Design the tail section of a spray drone's body. It holds two rotor arms, two legs and the power board, and wraps round a battery that drops in from above. It lives outdoors with rain and pesticide.

From the centreline, the tank's centre and the belly (y rearward):
- Beams 25 × 60 at x ±141.5 enter at y 95, undersides at z 3, and end at y 165.
- Leg bolts in 8 mm sleeves: (±147.4, 106.5) and (±147.4, 153.5).
- Arm stubs stand from z 67 to 127, hinge axes at (±212, 211). M5 screws in 8 mm sleeves: (±191.8, 234.6), (±174.1, 192.9), (±172, 225).
- A 6 mm plate lies on the stubs at z 127 and is also held by M4 screws at (±176, 256) and (±179.5, 170).
- Battery: 232 wide, y 96 to 196.5, reaching below the belly. Its shelf takes four M4 bolts at x ±25, z 36 and 56.
- Power board: M3 screws at (±42, 214) and (±42, 272), seats at z 58.
- Anti-spark module: M3 screws at (±27, 308), seats at z 108.
- Hinge bolts: M8, put in from below through 19 mm holes.
- Arm leads: their plugs pass the sides at y 209, z 97, through slots 14 wide and 28 high.
- Clips for the folded front arms: M4 screws at y 109 and 135, z 97, seats at x ±167.
- Divider between tank and battery: M4 bolts through the front faces (y 95) at x ±141, z 92 and 114.
- Cover: its gasket lies on the rim at z 125. M3 screws at (±100, 204) and (±42, 312), seats at z 129.

Each arm lifts with 190 N m, which leaves 2.9 kN of pull between the stubs' feet. Quantity: 2,000 a year.

The battery cuts a bay 238 mm wide out of the front, so the tub becomes a U with an arm on each shoulder. Glass-filled nylon, moulded with 3 mm walls, gives that shape and all its bosses in one piece.

The stubs' feet sit at z 67, far above the belly, so the tub's floor can't take their pull directly. Ribs at y 226 and 252 run right across. They stand to z 78 beside the stubs and dip to 53 in the middle, under the power board. A third, at y 198, runs from each shoulder to the wall behind the battery. Three lengthwise ribs steady them.

The floor under each stub is 4.5 mm thick. Posts in the shoulders hold M4 inserts for the top plate. The floor slopes up toward the tail, where nothing needs depth. Crossings of ribs have 1 mm radii, and roots 0.8 mm, to ease stress with little added bulk. Sink marks will still show on the underside: with their draft, the ribs at y 198, 226 and 252 are 3.4 to 3.9 mm thick where they meet the 3 mm floor. The marks themselves only spoil the looks, but these ribs carry the pull, so cut a first moulding through there and look for voids.

CAD program (FreeCAD, mm):

```python
"""Rear tub."""

import math
import FreeCAD as App
import Part
from FreeCAD import Vector

WALL = 3
EDGE_R = 6
CORNER_R, CROSSING_R, ROOT_R = WALL / 2, 1, 0.8  # inside corners of mouldings: between walls, between ribs, and at the roots of ribs and bosses
DRAFT = 1
LEAST_DRAFT = 0.6
SHUT_OFF = 3
CLEAR = {3: 3.4, 4: 4.5, 5: 5.5, 6: 6.6}  # ISO 273 clearance holes
INSERT_LENGTH = 6
BELLY = 560
TUB_X, BAY_Y = 162, 95
REAR_RIM = 125
HIP, RUMP, TAIL, TAIL_TIP = (TUB_X, 270), (60, 298), (56, 322), (0, 333)
REAR_FLOOR, TAIL_FLOOR = [(175, 0), (310, 62)], [(270, 54), (333, 104)]
HUMP_Y = 254
REAR_COVER_SCREWS, REAR_WELL_Z = [(100, 204), (42, 312)], 129
BATTERY_BAY = (119, 197)  # half width, rear wall
EAR_RIB_YS, EAR_RIB_TOP, FLOOR_RIB_TOP = (198, 226, 252), 78, 53  # they tie each rear ear's floor to the other's
BEAM_X = 141.5
BEAM_W = 25
BEAM_H = 60
LIMITER_D = 8
DIVIDER_SCREWS = [(s * 141, z) for s in (1, -1) for z in (92, 114)]
SHELF_SCREWS = [(s * 25, z) for s in (1, -1) for z in (36, 56)]
CLIP_Y = 122
CLIP_SCREW_Y = 13
CLIP_SEAT = 167
HINGE_X, HINGE_OFFSET = 212, 16
REAR_HINGE_Y, REAR_ARM_Z, REAR_SWEEP = 211, 97, 25.6
EAR_POCKET_R = 0.8  # small, since three walls meet there and would sink
EAR, EAR_EDGE_R, EAR_MOUTH = [(-70, -78), (13, -34), (13, 34), (-100, 56)], 2, (-35, -27.4)
EAR_FLOOR = 4.5
REAR_EAR_SCREWS = [(-13, -40.2), (-47, 38.9)]  # they hold the rear spar, which is the 6 mm top plate, down on the walls of each ear
STUB_HALF = 26
STUB_SEAT = 30
STUB_SCREWS = [(-8, -14), (-42, 16), (-30, -14)]
LEAD_SLOT, REAR_SLOT_Y = (14, 28), 209  # an XT90 passes
PIVOT_ACCESS = 19
TRACK = 573
FOAM_D = 48
LEG_Y = 130
LEG_LEAN = 15
SOCKET_BOLT_Y = 23.5
SKID_Z = FOAM_D / 2
LEAN = math.tan(math.radians(LEG_LEAN))
SOCKET_X = TRACK / 2 - (BELLY - SKID_Z) * LEAN
BOLT_OUT = 4.5
BOLT_X = SOCKET_X + BOLT_OUT
REAR_BOARD_AT = (0, 243, 60)
REAR_BOARD_SCREWS = [(x, y) for x in (42, -42) for y in (29, -29)]
DAMPER_T = 2
SPARK_AT, SPARK_SCREW = (0, 308, 108), 27
X, Y, Z = Vector(1, 0, 0), Vector(0, 1, 0), Vector(0, 0, 1)
SIDES = (1, -1)


def arm_frame(side):
    """The frame of a rear arm, in the body's frame."""
    turn = REAR_SWEEP if side > 0 else 180 - REAR_SWEEP
    hinge = App.Placement(Vector(side * HINGE_X, REAR_HINGE_Y, REAR_ARM_Z), App.Rotation(Z, turn))
    return hinge * App.Placement(Vector(0, side * HINGE_OFFSET, 0), App.Rotation())


FRAMES = {side: arm_frame(side) for side in SIDES}


def level(z):
    return App.Placement(Vector(0, 0, z), App.Rotation())


def upright(y):
    """The frame of an outline (x, z) at y; its normal is -y."""
    return App.Placement(Vector(0, y, 0), App.Rotation(X, 90))


def oblong(x0, x1, y0, y1):
    return [(x0, y0), (x1, y0), (x1, y1), (x0, y1)]


def paired(points):
    """The points and their mirror images across x = 0, in order round an outline."""
    return [*points, *((-p[0], *p[1:]) for p in reversed(points) if p[0])]


def at_height(points, z):
    return [(x, y, z) for x, y in points]


def at_depth(points, y):
    return [(x, y, z) for x, z in points]


def side_normals(points):
    return [(b - a).normalize().cross(Z) for a, b in zip(points, points[1:] + points[:1])]


def outset(outline, amount):
    """The corners of an outline, anticlockwise, with its sides moved outward."""
    points = [Vector(*p) for p in outline]
    if sum(a.x * b.y - a.y * b.x for a, b in zip(points, points[1:] + points[:1])) < 0:
        points.reverse()
    normals = side_normals(points)
    return [p + (m + n) * (amount / (1 + m.dot(n))) for p, m, n in zip(points, normals[-1:] + normals[:-1], normals)]


def pad(place, outline, height, r=0, taper=0, end_r=0):
    """An outline with corners of radius r, extruded; it narrows by taper away from the plane, and end_r rounds its far end."""
    narrower = abs(height) * math.tan(math.radians(taper))
    foot = outset(outline, -r)
    head = [p + Z * height for p in outset(outline, -(r or narrower))]
    normals = side_normals(foot)
    faces, rings = [], []
    for centres, radius in ((foot, r), (head, r - narrower if r else 0)):
        ring = [(a + n * radius, b + n * radius) for a, b, n in zip(centres, centres[1:] + centres[:1], normals)]
        edges = []
        for i, (a, b) in enumerate(ring):
            if r:
                middle = centres[i] + (normals[i - 1] + normals[i]).normalize() * radius
                edges.append(Part.Arc(ring[i - 1][1], middle, a).toShape())
            edges.append(Part.LineSegment(a, b).toShape())
        faces.append(Part.Face(Part.Wire(edges)))
        rings.append(ring)
    for i, ((a, b), (c, d)) in enumerate(zip(*rings)):
        faces.append(Part.Face(Part.makePolygon([a, b, d, c, a])))
        if r:
            corner = Part.LineSegment(rings[0][i - 1][1], rings[1][i - 1][1]).toShape()
            faces.append(corner.revolve(foot[i], Z, math.degrees(normals[i - 1].getAngle(normals[i]))))
    solid = Part.Solid(Part.Shell(faces))
    if end_r:
        solid = solid.makeFillet(end_r, [e for e in solid.Edges if abs(e.CenterOfMass.z - height) < 0.01])
    solid.Placement = place
    return solid


def rod(at, along, d, length, taper=0):
    """Round bosses or holes, d across at their start, at each of a list of points."""
    end = d / 2 - length * math.tan(math.radians(taper))
    return Part.makeCompound([Part.makeCone(d / 2, end, length, Vector(p), along) if taper
                              else Part.makeCylinder(d / 2, length, Vector(p), along) for p in at])


def seam(before, added, joined):
    """The edges of a joined solid that neither of its parts had."""
    old = []
    for edge in before.Edges + added.Edges:
        if not edge.Degenerated:
            box = edge.BoundBox
            box.enlarge(0.01)
            old.append((edge, box))
    new = []
    for edge in joined.Edges:
        if edge.Degenerated:
            continue
        p = edge.valueAt(0.6 * edge.FirstParameter + 0.4 * edge.LastParameter)
        vertex = Part.Vertex(p)
        if not any(box.isInside(p) and e.distToShape(vertex)[0] < 1e-3 for e, box in old):
            new.append(edge)
    return new


def blend(base, solid, r, cut=False, below=math.inf):
    """Adds or cuts a solid, and rounds the seam that it makes, up to a height."""
    joined = base.cut(solid) if cut else base.fuse(solid).removeSplitter()
    if r:
        joined = joined.makeFillet(r, [e for e in seam(base, solid, joined) if e.CenterOfMass.z < below])
    return joined


def add_crossing_rib(ribs, rib):
    """Adds a rib, and rounds the upright corners between it and those before it."""
    joined = ribs.fuse(rib).removeSplitter()
    corners = [e for e in seam(ribs, rib, joined) if abs(e.tangentAt((e.FirstParameter + e.LastParameter) / 2).z) > 0.9]
    return joined.makeFillet(CROSSING_R, corners)


def insert_bosses(tub, tops, within, room):
    """Cored bosses for M3 inserts, which stand on the floor of the room."""
    tub = blend(tub, rod(tops, -Z, 8.4, 60, -LEAST_DRAFT).common(within), ROOT_R)
    tub = tub.cut(rod(tops, -Z, 4, INSERT_LENGTH + 0.5).common(room))
    return tub.cut(rod(tops, -Z, 3.8, 40, LEAST_DRAFT).common(room))


def facet(a, b, c, inside):
    """The plane through three points, facing away from a point inside, as its origin and normal."""
    a, b, c = Vector(a), Vector(b), Vector(c)
    normal = (b - a).cross(c - a).normalize()
    return a, normal if normal.dot(a - Vector(inside)) > 0 else -normal


def wall(a, b, draft, inside):
    """The upright plane through an edge; with draft it leans in on its way down."""
    inward = -facet(a, b, Vector(a) - Z, inside)[1]
    return facet(a, b, Vector(a) - Z + inward * math.tan(math.radians(draft)), inside)


def slope(a, b, inside):
    """The plane along x through two points (y, z)."""
    return facet((0, *a), (0, *b), (1, *a), inside)


def underside(z):
    return Vector(0, 0, z), -Z


def topside(z):
    return Vector(0, 0, z), Z


def mirrored(*planes):
    return [*planes, *((Vector(-p.x, p.y, p.z), Vector(-n.x, n.y, n.z)) for p, n in planes)]


def faceted(planes, inset=0, r=0):
    """The solid behind all the planes, with edges of radius r; inset gives the room inside a wall."""
    r = max(r - inset, 0) if r else 0
    solid = Part.makeBox(1600, 1600, 1600, Vector(-800, -800, -800))
    for origin, normal in planes:
        solid = solid.cut(Part.makeCylinder(3000, 3000, origin - normal * (inset + r), normal))
    solid = solid.Solids[0]
    return Part.Solid(solid.makeOffsetShape(r, 1e-4, inter=True).Shells[0]) if r else solid


REAR_MIDDLE = (0, 280, 120)
OPEN_TOP = 220


def rear_sides(draft):
    corners = [(x, y, REAR_RIM) for x, y in ((TUB_X, BAY_Y), HIP, RUMP)]
    return mirrored(*(wall(a, b, draft, REAR_MIDDLE) for a, b in zip(corners, corners[1:])))


def tail_sides(draft):
    corners = [(x, y, REAR_RIM) for x, y in ((TAIL[0], HUMP_Y), TAIL, TAIL_TIP)]
    return mirrored(*(wall(a, b, draft, REAR_MIDDLE) for a, b in zip(corners, corners[1:])))


def cross_wall(y, draft):
    return wall((0, y, REAR_RIM), (1, y, REAR_RIM), draft, REAR_MIDDLE)


def battery_bay(grown=0, draft=0, r=0):
    x, y = BATTERY_BAY
    inside, corner = (0, BAY_Y, 0), (x, y, REAR_RIM)
    return faceted([wall((0, y, REAR_RIM), corner, draft, inside), *mirrored(wall(corner, (x + 1.5, BAY_Y, REAR_RIM), draft, inside))], -grown, r)


def rear_hull(inset=0):
    lean, nook_r = (LEAST_DRAFT, 0) if inset else (0, CORNER_R)
    hull = faceted([underside(0), slope(*REAR_FLOOR, REAR_MIDDLE), topside(OPEN_TOP), cross_wall(BAY_Y, lean), cross_wall(RUMP[1], DRAFT), *rear_sides(LEAST_DRAFT)], inset, EDGE_R)
    tail = faceted([slope(*TAIL_FLOOR, REAR_MIDDLE), topside(OPEN_TOP - 20), cross_wall(TAIL_FLOOR[0][0], DRAFT), *tail_sides(DRAFT)], inset, EDGE_R)
    hull = blend(hull, tail, nook_r)
    return blend(hull, battery_bay(inset, -lean, nook_r / 2), inset / 2, cut=True)


def above_rear_rim():
    """The ears stand a gasket higher than the rim."""
    return pad(level(REAR_RIM), oblong(-TUB_X - 1.5, TUB_X + 1.5, 0, 400), OPEN_TOP, taper=-10)


def on_ear(side, points, z):
    return [FRAMES[side].multVec(Vector(u, -side * v, z)) for u, v in points]


def ear_plan(side, outline):
    return [(p.x, p.y) for p in on_ear(side, outline, 0)]


def ear(side, bottom, inset=0, r=0):
    """The corner of a tub that carries a hinge stub; heights from the arm's axis. r rounds its lower edge."""
    plan = outset(ear_plan(side, EAR), -inset)
    return pad(level(REAR_ARM_Z + STUB_SEAT), plan, bottom - STUB_SEAT, EDGE_R - inset, DRAFT, r)


def ear_pocket(side, facing):
    pocket = ear(side, -STUB_SEAT, WALL).cut(facing)
    # leaves the posts for the spar's screws, each with its seam in the ear's wall
    length = 2 * STUB_SEAT + 1
    for u, v in REAR_EAR_SCREWS:
        post = Part.makeCone(4.7 + length * math.tan(math.radians(LEAST_DRAFT)), 4.7, length, Vector(0, 0, -length))
        turn = App.Rotation(Z, math.copysign(90, -side * v))
        post.Placement = FRAMES[side] * App.Placement(Vector(u, -side * v, STUB_SEAT), turn)
        pocket = pocket.cut(post)
    # all edges but the top ones and the smooth ones beside the ear's round outer corners
    to_ear = FRAMES[side].inverse()
    edges = [e for e in pocket.Edges if e.BoundBox.ZMin < REAR_ARM_Z + STUB_SEAT - 1
             and (e.BoundBox.ZLength < 1 or to_ear.multVec(e.CenterOfMass).x < 0)]
    return pocket.makeFillet(EAR_POCKET_R, edges)


def ear_mouth(side, top):
    """The open corner that the arm swings through. Its sides lean, since the mould's halves shut on each other there."""
    x, y = (edge - (STUB_SEAT + top) * math.tan(math.radians(SHUT_OFF)) for edge in EAR_MOUTH)
    mouth = [(0, y), (30, y), (30, 60), (x, 60), (x, 10)]
    return pad(level(REAR_ARM_Z + top), ear_plan(side, mouth), -STUB_SEAT - top, taper=SHUT_OFF)


def ear_slot(side):
    """The slot for an arm's leads through the tub's side."""
    place = App.Placement(Vector(side * (TUB_X + 2), 0, 0), App.Rotation(Vector(1, 1, 1), 120))
    y, z, (width, height) = REAR_SLOT_Y, REAR_ARM_Z, LEAD_SLOT
    return pad(place, oblong(y - width / 2, y + width / 2, z - height / 2, z + height / 2), -7 * side, 6, DRAFT)


def tower_niche(top, y):
    x, inward, floor = top[0], 10.4, 17
    return pad(upright(y), oblong(x - 3.6, x + 3.6, floor, top[2] - 10), -inward, 1.5, DRAFT, end_r=1.2)


def towers(tub, tops, y, rim, within):
    """Bosses for M3 inserts on the wall at y, cored from its outside."""
    solids = []
    for x, middle, z in tops:
        tower = pad(level(rim), oblong(x - 6, x + 6, middle - 6, middle + 6), -rim, 1, -LEAST_DRAFT)
        solids.append(tower.fuse(rod([(x, middle, rim)], Z, 8.2, z - rim, DRAFT)))
    tub = blend(tub, Part.makeCompound(solids).common(within), ROOT_R, below=rim - 1)
    tub = tub.cut(rod(tops, -Z, 4, INSERT_LENGTH + 1.5))
    for top in tops:
        tub = tub.cut(tower_niche(top, y))
    return tub


def add_ears(tub, room):
    """Adds the ears to a solid hull, and hollows both."""
    facing = faceted(rear_sides(-LEAST_DRAFT), -0.1)
    for side in SIDES:
        tub = blend(tub, ear(side, -STUB_SEAT - EAR_FLOOR, r=EAR_EDGE_R), CORNER_R, below=REAR_ARM_Z + STUB_HALF)
        tub = tub.cut(ear_pocket(side, facing))
        tub = tub.cut(ear_mouth(side, STUB_SEAT + 1))
        tub = tub.cut(ear_slot(side))
    return tub.cut(room)


def clip_seats(side):
    return [(side * CLIP_SEAT, CLIP_Y + s * CLIP_SCREW_Y, REAR_ARM_Z) for s in SIDES]


def frame_seats(tub):
    """Beam sockets, holes for leg bolts and stub screws, and the bosses of the clips for folded arms."""
    for side in SIDES:
        x = side * BEAM_X
        tub = tub.cut(Part.makeBox(BEAM_W + 0.4, 8, BEAM_H + 0.3, Vector(x - BEAM_W / 2 - 0.2, BAY_Y, WALL)))
        tub = tub.cut(rod([(side * BOLT_X, LEG_Y + s * SOCKET_BOLT_Y, 0) for s in SIDES], Z, LIMITER_D + 0.2, WALL))
        tub = tub.fuse(rod(clip_seats(side), X * -side, 10, CLIP_SEAT - TUB_X + 2, -3)).removeSplitter()
        tub = tub.cut(rod(clip_seats(side), X * -side, 5, INSERT_LENGTH + 0.5))
        tub = tub.cut(rod(on_ear(side, STUB_SCREWS, -STUB_SEAT), -Z, LIMITER_D - 0.08, EAR_FLOOR))
        tub = tub.cut(rod(on_ear(side, [(0, HINGE_OFFSET)], -STUB_SEAT), -Z, PIVOT_ACCESS, EAR_FLOOR, -DRAFT))
    return tub


REAR_TOWERS = at_height(paired(REAR_COVER_SCREWS[:1]), REAR_WELL_Z)
REAR_BOSSES = [*at_height(paired(REAR_COVER_SCREWS[1:]), REAR_WELL_Z), *((s * SPARK_SCREW, *SPARK_AT[1:]) for s in SIDES),
               *(Vector(*REAR_BOARD_AT) + Vector(*p, -DAMPER_T) for p in REAR_BOARD_SCREWS)]
LID_POSTS = [at for side in SIDES for at in on_ear(side, REAR_EAR_SCREWS, STUB_SEAT)]

within, room = rear_hull(WALL / 2), rear_hull(WALL)

cross_ribs = []
for y in EAR_RIB_YS:
    inner = BATTERY_BAY[0] + 1
    spans = [(-170, 170)] if y > BATTERY_BAY[1] + WALL else [(s * inner, s * 170) for s in SIDES]
    for x0, x1 in spans:
        cross_ribs.append(pad(level(EAR_RIB_TOP), oblong(x0, x1, y - 1.3, y + 1.3), -EAR_RIB_TOP, taper=-LEAST_DRAFT))
ribs = Part.makeCompound(cross_ribs)
ribs = ribs.cut(pad(upright(210), paired([(81, FLOOR_RIB_TOP), (148, EAR_RIB_TOP + 1)]), -100))
for x in (-78, 0, 78):
    ribs = add_crossing_rib(ribs, pad(level(1), oblong(x - 1.5, x + 1.5, BATTERY_BAY[1], 300), FLOOR_RIB_TOP - 1, taper=LEAST_DRAFT))
ribs = ribs.common(within)

tub = add_ears(rear_hull(), room)
tub = tub.cut(above_rear_rim())
tub = blend(tub, ribs, ROOT_R)
tub = frame_seats(tub)
tub = tub.cut(rod(LID_POSTS, -Z, 5, INSERT_LENGTH + 3))
tub = tub.cut(rod([at - Z * (INSERT_LENGTH + 5.5) for at in LID_POSTS], -Z, 4.8, 2 * STUB_SEAT - INSERT_LENGTH, -LEAST_DRAFT))
tub = insert_bosses(tub, REAR_BOSSES, within, room)
tub = towers(tub, REAR_TOWERS, BATTERY_BAY[1], REAR_RIM, within)
tub = tub.cut(rod(at_depth(DIVIDER_SCREWS, BAY_Y) + at_depth(SHELF_SCREWS, BATTERY_BAY[1]), Y, CLEAR[4], 5))

result = tub
Part.show(result)
```
